Cross members lie on top of a welding cell's floor frame and carry a robot's mounting plate and a walking deck. Six are needed per cell, 1,200 a year, preferably all alike.

Measured from the frame's centre line:

- Four of them rest on two rails, each 127 mm wide, with centres at ±500 mm. Two rest on tubes of the same width at ±330 mm.
- The ends may not pass the rails' outer faces at ±563 mm.
- Three carry the 31.75 mm robot plate. In the worst working case one of these takes 30 kN downward, which the plate spreads between the rails.
- The others carry a 6.35 mm steel deck. On two of these the deck is held by M6 screws at ±135 and ±405 mm, 28 mm to one side of the member's own centre line.
- The height between rails and plates is at most 60 mm.
- Floors are wet at times, so a 3 mm steel cap is welded over each end of every member.

A low, wide section suits this job: height is limited to 60 mm, and the plates want a broad seat. I take rectangular tube 101.6 × 50.8 × 6.35 mm in S235, laid flat and sawn to 1,100 mm. The ends stop 13 mm inside the rails' outer faces, which leaves a ledge for welding, 10 mm of it beyond the caps.

The clear span between the rails is 873 mm. Spread over it, 30 kN gives 30 × 0.873 / 8 = 3.3 kNm. The section modulus, with its round corners, is about 25,200 mm³, so the stress is about 130 MPa, a little over half the yield of S235.

The 6.35 mm wall also holds six turns of an M6 thread, so the deck screws need no nuts inside a closed tube. Four holes are tapped through the top wall at ±135 and ±405 mm, 28 mm off the centre line.

Only two sleepers use these threads. All six get them, so that there is one piece to saw, drill and stock.

The part in FreeCAD (millimetres):

```python
"""Sleeper. X = 0 is its sawn end, so the frame's centre line lies at X = 550; Y = 0 and Z = 0 are the middle of its width and height."""

import FreeCAD as App
import Part
from FreeCAD import Vector

SLEEPER = wide, high, wall, long = 101.6, 50.8, 6.35, 1100
SLEEPER_SCREWS = [(u, 28) for u in (-405, -135, 135, 405)]
TAP = 6


def rounded_bar(wide, high, radius, long):
    """A bar along X, from x = 0, with its long edges rounded."""
    bar = Part.makeBox(long, wide, high, Vector(0, -wide / 2, -high / 2))
    return bar.makeFillet(radius, [e for e in bar.Edges if e.BoundBox.XLength > long / 2])


def box_tube(wide, high, wall, long):
    """A length of rectangular tube along X, from x = 0."""
    outside = rounded_bar(wide, high, 2 * wall, long)
    inside = rounded_bar(wide - 2 * wall, high - 2 * wall, wall, long)
    return outside.cut(inside)


# each tapped hole goes through the top wall only, with 1 mm to spare at both ends
SLEEPER_TAPS = [
    Part.makeCylinder(TAP / 2, wall + 2, Vector(long / 2 + u, v, high / 2 - wall - 1))
    for u, v in SLEEPER_SCREWS
]

result = box_tube(*SLEEPER).cut(SLEEPER_TAPS)
Part.show(result)
```
